This lever turns with a switch handle, drives a yoke, and blocks two things at ON. Datum: the hub's axis, seen from outside the end wall. ON is 14 degrees clockwise of upright, OFF 14 anticlockwise; stop it 2 past ON and 5 past OFF.

- Hub: two M5 bolts 24 apart, M6 centre screw. Your space starts 5.7 inside the wall's outer face.
- Yoke: a plate 139 to the right with a slot 14 high, 5 above the axis when upright, 22 inside the wall's face at ON and OFF.
- Cover bolt: 5 mm, at radius 70, 18 degrees left of vertical. Hold it down at ON, free it at OFF.
- Outlet rim: edge 16 right, extending left, back face 63.5 below. Catch behind it at ON, clear it at OFF.
- Stops available: floor 49.5 below; a slot's end 8 right, 51 to 53.5 below.
- Keep clear of: the cover, 85.5 above; the side wall, 153.5 right; the slot's far end, 62 right; an M6 nut on the end wall, 13 left and 47 above; a 10 mm pin under the floor, 24 left, whose nut and thread stand up to 40.5 below the axis.

Pulling on the cover or box must not turn it. The handle gives up to 24 N m. 2,000 a year.

All the jobs lie close to one plane, so one laser-cut blank of 3 mm S355 does them, with two bends and zinc plating.

The arm ends in a 12 mm round nose, 142 from the axis. Round, it keeps its fit in the yoke's slot as the crank tilts, and a 9 mm tongue beyond keeps it from dropping out. Between 88 and 112 the arm is joggled 14.8 inward to reach the slot. It pushes with 24,000 / 142 = 170 N; where the 22 wide arm leaves the hub disc that makes 170 x 118 / 242 = 83 MPa. The yoke turns about an axis square to this one, so at ON and OFF its slot leans 14 degrees and also pushes the nose sideways, with 170 x tan 14 = 42 N. That bends the 3 mm sheet flatwise and adds 42 x 118 / 33 = 150 MPa. The 233 MPa in all stays below S355's yield of 355.

Both hooks have toes that are arcs about the axis, so a pull on them passes through the hub and gives no turning moment. The upper toe, at radius 74, clears the cover bolt by 1.5. The lower one, at 66, lies behind the rim.

The lower hook's shank meets the slot's end 2 degrees past ON. A heel on the left meets the floor 5 past OFF.

The model, in FreeCAD:

```python
"""Crank."""

import math
import FreeCAD as App
import Part
from FreeCAD import Vector

SHEET, STRAP, PLATE = 1.5, 2.5, 3  # steel thicknesses
CLEAR = {4: 4.5, 5: 5.5, 6: 6.6}  # clearance holes
BOX_L = 490
YOKE_X, AXIS_Z = 330, 51
THROW = 14  # each side of upright
RESET = 3  # the switch's way past OFF, to reset it
OVERTRAVEL = 2  # the handle's at both ends; play and twist of the linkage take up to 1.4 of it
BACKSTOP, ON_STOP = RESET + OVERTRAVEL, 2 * THROW + OVERTRAVEL  # from OFF
HUB_SCREWS = 24
HUB_HOLE = 5.2
PLAY = 0.2
THRUST_D, THRUST_T = 48, 1.5
LEVER_IN = STRAP + 2 * THRUST_T + PLAY  # from a wall's outside to the levers behind it
ARM_L = 138
ARM_UP = 5
NOSE_D, NECK_W, CRANK_W, JOGGLE = 12, 9, 22, (88, 112)
NOSE_R = ARM_L / math.cos(math.radians(THROW))
BUS_HOOK = (66, 12, -84)  # inside radius, depth, and angle of the tip; at ON it lies behind the rim of the busway's outlet
HOOK_SHANK, HEEL_Y = 11, -50  # the shank's angle; where the crank's heel meets the floor at reset
HOOK_SLOT_FROM = 8
CRANK_IN = LEVER_IN + PLATE / 2
PLUNGER_PIN = 5
CATCH_R = 70
CATCH_GAP = 1.5
COVER_HOOK = (CATCH_R + PLUNGER_PIN / 2 + CATCH_GAP, 9, 103)  # on the crank; at ON it lies over the bolt


def turned(x, y, angle):
    """Point (x, y) turned about the hub."""
    return App.Rotation(Vector(0, 0, 1), angle).multVec(Vector(x, y, 0))


def prism(edges):
    """Outline in XY, extruded down past the whole crank."""
    return Part.Face(Part.Wire(edges)).extrude(Vector(0, 0, -ARM_L))


def cylinder(d, x=0, y=0):
    """Upright cylinder as deep as the prisms."""
    return Part.makeCylinder(d / 2, ARM_L, Vector(x, y, -ARM_L))


def hub_holes():
    """Holes for a hub's two bolts and for the handle's centre screw."""
    return [cylinder(HUB_HOLE, -HUB_SCREWS / 2), cylinder(HUB_HOLE, HUB_SCREWS / 2), cylinder(CLEAR[6])]


def crank_hook(r, depth, tip, *shank):
    """Prism of a hook. Its toe is an arc about the hub, so that a pull on it can't turn the crank."""
    toe = tip + 2 * THROW
    back = toe + HOOK_SHANK
    up = Vector(0, 0, 1)
    inside = Part.makeCircle(r, Vector(), up, tip, toe)
    outside = Part.makeCircle(r + depth, Vector(), up, tip, back)
    sides = Part.makePolygon([turned(r, 0, toe), *shank, turned(0, CRANK_W, back), turned(r + depth, 0, back)])
    end = Part.makeLine(turned(r + depth, 0, tip), turned(r, 0, tip))
    hook = prism([inside] + sides.Edges + [outside, end])
    corners = [e for e in hook.Edges
               if e.BoundBox.ZLength > 1 and math.hypot(e.CenterOfMass.x, e.CenterOfMass.y) > r - 1]
    return hook.makeFillet(2, corners)


nose, half = YOKE_X + ARM_L - BOX_L, CRANK_W / 2
stop = [turned(HOOK_SLOT_FROM, y, ON_STOP - THROW) for y in (-AXIS_Z - STRAP - 1, 0)]
heel = turned(HEEL_Y, SHEET + half - AXIS_Z, -THROW - BACKSTOP)

# joggled sheet; the inside radius of its bends is one thickness
slope = math.atan2(-CRANK_IN - nose, JOGGLE[1] - JOGGLE[0])
upper, lower = [
    [
        Vector(-ARM_L, 0, -CRANK_IN + d),
        Vector(JOGGLE[0] + d * math.tan(slope / 2), 0, -CRANK_IN + d),
        Vector(JOGGLE[1] + d * math.tan(slope / 2), 0, nose + d),
        Vector(NOSE_R + NOSE_D, 0, nose + d),
    ]
    for d in (PLATE / 2, -PLATE / 2)
]
section = Part.Face(Part.makePolygon(upper + lower[::-1] + upper[:1]))
sheet = section.translated(Vector(0, -ARM_L, 0)).extrude(Vector(0, 2 * ARM_L, 0))
for radius, bends in ((2 * PLATE, (upper[1], lower[2])), (PLATE, (lower[1], upper[2]))):
    edges = [e for e in sheet.Edges if any(e.CenterOfMass.distanceToPoint(p) < 0.01 for p in bends)]
    sheet = sheet.makeFillet(radius, edges)

# the heel's arm starts within the hub
along = Vector(heel).normalize() * half
across = Vector(-along.y, along.x, 0)
heel_sides = Part.makePolygon([heel - across, Vector() - across, across, heel + across])
heel_end = Part.Arc(heel + across, heel + along, heel - across).toShape()

edge = [(0, half), (JOGGLE[1] + 8, half), (NOSE_R - NOSE_D, NECK_W / 2), (NOSE_R + NECK_W, NECK_W / 2)]
arm = [Vector(x, ARM_UP - y, 0) for x, y in edge] + [Vector(x, ARM_UP + y, 0) for x, y in edge[::-1]]

outline = cylinder(THRUST_D).multiFuse([
    crank_hook(*BUS_HOOK, *stop),
    crank_hook(*COVER_HOOK, Vector()),
    prism(heel_sides.Edges + [heel_end]),
    prism(Part.makePolygon(arm + arm[:1]).Edges),
    cylinder(NOSE_D, NOSE_R, ARM_UP),  # the tongue beyond the nose keeps it in the yoke's slot
]).removeSplitter()

result = sheet.common(outline).cut(hub_holes()).removeSplitter()
Part.show(result)
```
